Behind a demolition robot's turret, the deck must be closed against dust and small rubble, and a rubber lip on the turret needs a level face to run on. From the slewing axis, the turret is 165 mm in radius and its lip runs at up to 171.5 mm. The two side decks lie 4 mm below the front cover's top face and have M6 threads 205 and 125 mm behind the axis, 229 mm to each side. The front cover begins 103 mm behind the axis, but its mouth, 364 mm wide, is open back from the axis. The hood ends 228 mm behind it. Nobody stands here. Yearly need: 150.

The lip needs one height all round, so the plate is 4 mm thick: laid on the decks, its top is level with the front cover. Flat S235 cut by laser is enough for dust and small rubble, and needs no tool.

The rear part is 488 mm wide and takes the four screws. Two ears run forward into the cover's mouth as far as the slewing axis, with 0.5 mm of gap a side. The opening has a radius of 168 mm, which clears the turret by 3 mm and still leaves the lip on metal. Beside the axis each ear is 13.5 mm wide.

Behind the opening only 58 mm of plate is left on the centreline. That suits a cover, not a step. The rear edge stops 2 mm short of the hood. The mill breaks the edges on both sides, since the plate is too long to tumble and hands meet it.

The model, in CadQuery:

```python
"""Deck plate. With the front cover it makes one level face round the turret, for the seal's lip.
x runs forward, with the slewing axis at x = 150; z = 0 is the top of the side decks."""

import cadquery as cq

DECK_HALF = 250
DECK_T = 4
DECK_SEAM = 45
DECK_PLATE_REAR = -76
DECK_SCREWS = [(x, y) for x in (-55, 25) for y in (-229, 229)]
SLEW_X = 150
TURRET_R = 165
TURRET_OPENING_R, COVER_MOUTH = TURRET_R + 3, 182  # in deck plate and front cover; the cover's mouth slides over the plate's ears
CLEAR = {3: 3.4, 4: 4.5, 6: 6.6, 8: 9, 10: 11, 12: 13.5, 20: 20.5}


def oblong(x0, x1, y0, y1, r):
    return (
        cq.Workplane("XY", origin=(x0, y0, 0))
        .box(x1 - x0, y1 - y0, DECK_T, centered=False)
        .edges("|Z")
        .fillet(r)
    )


turret_opening = cq.Workplane("XY", origin=(SLEW_X, 0, 0)).circle(TURRET_OPENING_R).extrude(DECK_T)
screw_holes = cq.Workplane("XY").pushPoints(DECK_SCREWS).circle(CLEAR[6] / 2).extrude(DECK_T)

result = (
    oblong(DECK_PLATE_REAR, DECK_SEAM, -DECK_HALF + 6, DECK_HALF - 6, 4)
    .union(oblong(DECK_PLATE_REAR, SLEW_X - 0.5, 0.5 - COVER_MOUTH, COVER_MOUTH - 0.5, 3.5))
    .cut(turret_opening)
    .cut(screw_holes)
)
```
